Someone working under a raised tipping bed needs a mechanical lock on its single lift cylinder. This loose prop goes over the rod and fills the space between barrel and rod eye.

- Rod 30 mm. The barrel's end face is 56 mm across, inside a 2 mm chamfer. The eye's shoulder is 40 mm deep in the plane of tipping and 30 mm wide.
- Two bed lugs, 12.7 mm thick and 31 mm apart, straddle the eye. With the bed up their edges, rounded to 28 mm, reach 9 mm past the shoulder toward the barrel.
- The bed must be held at 35° or more. The rod shows 264 mm there, 300 at 41° and 412 fully raised.
- Worst load along the rod: 15 kN, from a load left on the bed plus the cylinder powered down.
- A 10 × 60 mm clevis pin locks it on. The pin's clip hole is 55.5 mm from its head.
- Stowed, the same pin holds it on a 9.5 mm tab, with a guard's face 39.5 mm from the pin's axis.
- Fitted by hand, outdoors. 60 a year.

With the bed up the rod stands nearly upright. A channel goes over it from the machine's front or rear, and the pin closes its open side. Put on from the left or right, its back would meet one lug alone. I fold it from 3 mm S235 and coat it yellow so that it is seen. The second fold needs a gooseneck punch to clear the first flange.

Length is 300 mm. The lugs land on it while the rod still shows 309 mm, so it holds the bed at 42°. It leaves 103 mm to spare when it is put on with the bed fully up.

The channel is 44 mm wide, 38 inside, so the rod enters easily. With the tab that makes 53.5 mm under the pin's head, just short of the clip's hole. The pin's holes lie 39 mm from the back, which leaves 31 mm for the 30 mm rod and 0.5 mm to the guard when stowed. The flanges are 52 mm deep, so 13 mm remains beyond the pin's axis.

The weak place is the upper end. The flanges stand wider than the eye, so the lugs land on them before the back meets the shoulder. Each flange takes 7.5 kN, and yields until 7,500 / (3.04 × 235) = 10.5 mm of its end bears. On the lug's 28 mm radius that is a dent 0.5 mm deep: the prop is marked, but holds.

CAD program (FreeCAD, mm):

```python
"""Safety prop. Goes over the cylinder's rod and holds the bed at about 42 degrees for service; its pin, at the origin, locks it on the rod or on its tab."""

import FreeCAD as App
import Part
from FreeCAD import Vector

T3 = 3.04
BEND_RADIUS = {T3: 4}
CLEAR = {3: 3.2, 4: 4.5, 6: 6.6, 8: 9, 10: 11, 14: 14.5, 20: 21}  # holes that screws pass through
PROP_SIZE = (300, 52, 44)
PROP_HOLE = 39
CLEVIS_D = 10

length, depth, width = PROP_SIZE
half = length / 2


def rounded_block(inset, radius):
    """A block as long as the prop, inset from its web and flanges, with its two long edges at the web rounded."""
    back = PROP_HOLE - inset
    block = Part.makeBox(length, depth - inset, width - 2 * inset, Vector(-half, PROP_HOLE - depth, inset))
    edges = [e for e in block.Edges
             if abs(e.CenterOfMass.y - back) < 0.01 and abs(e.Length - length) < 0.01]
    return block.makeFillet(radius, edges)


outside = rounded_block(0, BEND_RADIUS[T3] + T3)
inside = rounded_block(T3, BEND_RADIUS[T3])
part = outside.cut(inside)
part = part.cut(Part.makeCylinder(CLEAR[CLEVIS_D] / 2, width))

result = part.removeSplitter()
Part.show(result)
```
